A lift motor hangs below the slim tail of a drone. This piece carries it from two tubes inside the fuselage. Datum: the motor's axis, with y forward; heights are from the wing's chord plane.

- Tubes: 6 diameter, along y, at x = ±11, height 3.
- Cross frames with flat faces at y = ±42; the piece is bonded between them.
- Below, a motor plate 28 × 84 seats at height −32, with M3 screws on 15 × 72. The belly there is 24 to 29 deep and can be cut open.
- Motor leads rise at y = −28.5 to a three-pole connector, 11.9 wide, 12 long and 5.3 high, at y = 8 to 20, centred at height −12.
- Other leads pass fore and aft through both frames in a space 16 wide, from height −16 to −3.
- Load: 22 N upward and 0.45 N·m about the axis.
- 120 a year, outdoors.

The pylon has to grip two tubes, leave a way for leads in two directions and end in a flat motor seat. I print it upright in PA12 powder, as one box.

The box is 28 × 84 mm with 1.5 mm walls, from height −32 to 5. It fills the space between the frames, so both ends are glued, and its foot stands out through the belly. The plate sits on the whole rim, and the 22 N goes straight up the walls.

Two sleeves of 8.6 mm run the full length round the tubes, with 6.2 mm bores for glue. They spread the load over 84 mm of each tube.

The foot is solid for 6 mm of height at the ends only, beyond y = ±31.5, where four M3 inserts sit. The middle stays open for the motor's leads. A tunnel of 16 × 13 mm through both end walls passes the others. A 1.5 mm shelf between the side walls carries the connector.

The part in build123d (millimetres):

```python
"""Motor pylon. Rides on the longerons between two frames, and stands out through the belly"""

from build123d import *

RIGHT, LEFT = SIDES = (1, -1)
INSERT_LENGTH = {2: 4, 2.5: 4, 3: 4, 4: 6}
LONGERON_D = 6
LONGERON_X = 11
LONGERON_Z = 3
MR30_SIZE = (11.9, 12, 5.3)
PYLON_MR30_AT = 729
PHASE_Z = -12
REAR_AT = 737
PYLON, PYLON_CORNER, PYLON_FOOT, PYLON_SCREWS = (28, 84), 6, -32, (15, 72)


def grid(width, length):
    return [(x * width / 2, y * length / 2) for y in (1, -1) for x in (1, -1)]


def patch(x0, x1, y0, y1, corner=0, mode=Mode.ADD):
    """A rectangle between limits, in the open sketch."""
    with Locations(((x0 + x1) / 2, (y0 + y1) / 2)):
        if corner:
            RectangleRounded(abs(x1 - x0), abs(y1 - y0), corner, mode=mode)
        else:
            Rectangle(abs(x1 - x0), abs(y1 - y0), mode=mode)


def slab(x0, x1, y0, y1, z0, z1, mode=Mode.ADD, at=Location()):
    """A box between limits, in the open part."""
    with Locations(at * Pos((x0 + x1) / 2, (y0 + y1) / 2, (z0 + z1) / 2)):
        Box(abs(x1 - x0), abs(y1 - y0), abs(z1 - z0), mode=mode)


def post(places, d, z0, z1, mode=Mode.ADD):
    """Cylinders along the z of each place, in the open part."""
    with Locations(*((p if isinstance(p, Location) else Pos(*p)) * Pos(0, 0, (z0 + z1) / 2) for p in places)):
        Cylinder(d / 2, abs(z1 - z0), mode=mode)


def bore(places, d, z0, z1):
    post(places, d, z0, z1, Mode.SUBTRACT)


def along_y(x=0, z=0):
    return Pos(x, 0, z) * Rot(-90, 0, 0)


def insert_holes(places, thread):
    """Seats for heat-set inserts whose faces lie at the places, with room below for the screw's tip."""
    bore(places, thread + 1, 3, -INSERT_LENGTH[thread])
    bore(places, thread + 0.4, 0, -INSERT_LENGTH[thread] - 3)


TAIL_WAY = (-8, 8, -16, -3, 4)  # the leads' way down the tail boom

width, length = PYLON
longerons = [along_y(side * LONGERON_X, LONGERON_Z) for side in SIDES]
with BuildPart() as pylon:
    with BuildSketch(Plane.XY.offset(PYLON_FOOT)):
        RectangleRounded(width, length, PYLON_CORNER)
        RectangleRounded(width - 3, length - 3, PYLON_CORNER - 1.5, mode=Mode.SUBTRACT)
    extrude(amount=LONGERON_Z + 2 - PYLON_FOOT)
    with BuildSketch(Plane.XY.offset(PYLON_FOOT)):
        RectangleRounded(width - 1, length - 1, PYLON_CORNER - 0.5)
        Rectangle(width, PYLON_SCREWS[1] - 9, mode=Mode.SUBTRACT)
    extrude(amount=6)
    post(longerons, LONGERON_D + 2.6, -length / 2, length / 2)
    bore(longerons, LONGERON_D + 0.2, -length, length)
    with BuildSketch(Plane.XZ):
        patch(*TAIL_WAY)
    extrude(amount=length, both=True, mode=Mode.SUBTRACT)
    shelf, socket = PHASE_Z - MR30_SIZE[2] / 2, REAR_AT - PYLON_MR30_AT
    slab(1 - width / 2, width / 2 - 1, socket, socket + MR30_SIZE[1], shelf - 1.5, shelf)
    insert_holes([Pos(x, y, PYLON_FOOT) * Rot(180, 0, 0) for x, y in grid(*PYLON_SCREWS)], 3)

result = pylon.part
```
